- A nose cone for a drone's folding rotor; it smooths the air over the hub.
- Datum: the motor's top face, on the shaft's axis.
- Motor: 50 mm across, turning with the cone.
- Blade yoke: a bar 13.6 wide and 10 high that lies across the face and runs out past the cone on both sides.
- Two M3 cap screws in the yoke, 8 either side of the axis, with heads 5.5 across standing from 10 to 13.
- Shaft: 6 mm, ending 12 above the face, with an M3 thread 8 deep in its end.
- Speed: 6,500 rpm.
- Rain, dust and knocks in handling. It comes off whenever a blade yoke is changed.
- Two per aircraft, so 600 a year.

The load is small. At 6,500 rpm the rim moves at 17 m/s, and the hoop stress is only about 0.3 MPa, so PA12 with a wall of about 1.5 mm is ample and light. Powder printing forms the hollow, the boss and the slot together.

The rim is 50 mm across to match the motor, and stands 1 mm off its face. A slot 14 mm wide and 10 mm high straddles the yoke with 0.2 mm a side, so the yoke drives the cone.

One central M3 × 12 screw holds it. The boss rests on the yoke and fits over the shaft, with 0.5 mm left above the shaft's end so that the screw clamps the yoke and not the shaft. The screw's seat at 18 mm gives 6 mm of thread. The boss is 9.4 mm across, which just clears the two screw heads. The screw's own head is sunk in the tip.

The part in CadQuery (millimetres):

```python
"""Front spinner."""

import cadquery as cq

SHAFT_D = 6
SHAFT_OUT = 12
HUB_HIGH = 10
SPINNER_SEAT = 18
YOKE_WIDE = 13.6
FRONT_SPINNER = [(25, 1), (24, 9), (19, 17), (11, 23), (4, 25)]
points = FRONT_SPINNER

(rim, low), (tip, top) = points[0], points[-1]
inner = [(r - 1.5, z - 0.8 * (k > 0)) for k, (r, z) in enumerate(points[:-1])]
boss = SHAFT_D / 2 + 1.7

spinner = (
    cq.Workplane("XZ")
    .spline(points)
    .polyline([
        (tip, top), (3, top), (3, SPINNER_SEAT), (1.6, SPINNER_SEAT), (1.6, SHAFT_OUT + 0.5), (SHAFT_D / 2 + 0.1, SHAFT_OUT + 0.5),
        (SHAFT_D / 2 + 0.1, HUB_HIGH), (boss, HUB_HIGH), (boss, inner[-1][1]), inner[-1],
    ])
    .spline(inner)
    .moveTo(*inner[0])
    .lineTo(rim, low)
    .wire()
    .revolve(360, (0, 0), (0, 1))
)
yoke_slot = cq.Workplane("XY").box(2 * rim + 2, YOKE_WIDE + 0.4, HUB_HIGH, centered=(True, True, False))

result = spinner.cut(yoke_slot)
```
